- Pump rotor of a pool robot: 10 m³/h against about 5 kPa.
- Datum: the shoulder on the motor's shaft, with distances away from the motor.
- Shaft: 6 mm diameter, with a flat that leaves 5 mm. An M4 right-hand lock nut seats 14 mm from the shoulder.
- Motor: 3,000 rpm, 0.11 N m rated and 0.3 N m peak.
- It must drive the water away from the motor, turning the way that tightens the nut.
- Duct: bore 56.2 mm, with fixed vanes from 26 mm on. The motor plate's nose ends 2 mm behind the shoulder.
- Water: chlorinated, filtered to 0.1 mm.
- Quantity: 60,000 a year, two per robot.

Flow sets the blades. The disc between hub and tip is about 2,200 mm², so 2.8 l/s passes at 1.3 m/s. A pitch of 48 mm at 50 turns a second would carry water at 2.4 m/s; the difference is the slip with which the blades build pressure.

The diameter is 54.4, which leaves about 0.9 mm a side in the duct. That is close enough to limit leakage round the tips, and wide enough for moulding errors and a little shaft runout. The blades are left-handed, which suits the right-hand nut.

Glass-filled PP is stiff, doesn't corrode and takes up hardly any water, so the tip gap stays. There are three blades, 1.6 thick. They don't overlap when seen along the shaft, so a two-part mould can open straight, with its parting following each blade's middle. The hub is straight, 12 mm across over its whole length, so that it doesn't catch in the mould either. The blades' edges meet it about 4 mm above and below its middle, so a hub that narrowed by 0.2 a side from its middle to each end would have undercuts of about 0.12 mm. As the straight hub has no draft, the mould is polished lengthwise there.

The 12 mm hub fills the 14 mm up to the nut. Its flatted bore has 0.05 of play a side and takes the torque.

The model, in CadQuery:

```python
"""Propeller."""

import math
import cadquery as cq

SHAFT_D, SHAFT_FLAT = 6, 5
PROP_D = 54.4
PROP_HUB_L = 14
PROP_PITCH = 48
BLADES = 3

BLADE_T, BLADE_MID = 1.6, 7
BLADE_SECTIONS = [(3, 4.2), (12, 8), (20, 11.5), (30, 14)]  # radius, half width


def blade_slope(r):
    return PROP_PITCH / (2 * math.pi * max(r, 6))


def blade():
    """A twisted, left-handed blade of constant pitch: turning so that its nut tightens, it drives the water away from the motor."""
    sections = []
    for r, y in BLADE_SECTIONS:
        rise, t = blade_slope(r) * y, BLADE_T / 2 * math.hypot(1, blade_slope(r))
        points = [(r, -a, BLADE_MID + b) for a, b in ((-y, -rise - t), (y, rise - t), (y, rise + t), (-y, t - rise))]
        sections.append(cq.Wire.makePolygon(points, close=True))
    return cq.Workplane(obj=cq.Solid.makeLoft(sections))


def shaft_flat(play, z0, z1):
    flat = (
        cq.Workplane("XY", origin=(0, SHAFT_FLAT - SHAFT_D / 2 + play + 5, z0 - 1))
        .rect(10, 10)
        .extrude(z1 - z0 + 2)
    )
    return cq.Workplane("XY", origin=(0, 0, z0)).circle(SHAFT_D / 2 + play).extrude(z1 - z0).cut(flat)


def make_propeller():
    disc = cq.Workplane("XY").circle(PROP_D / 2).extrude(PROP_HUB_L)
    trimmed = blade().intersect(disc)
    propeller = cq.Workplane("XY").circle(12 / 2).extrude(PROP_HUB_L)  # straight, so that neither half of the mould catches on it
    for i in range(BLADES):
        propeller = propeller.union(trimmed.rotate((0, 0, 0), (0, 0, 1), i * 360 / BLADES))
    return propeller.cut(shaft_flat(0.05, 0, PROP_HUB_L))


result = make_propeller()
```
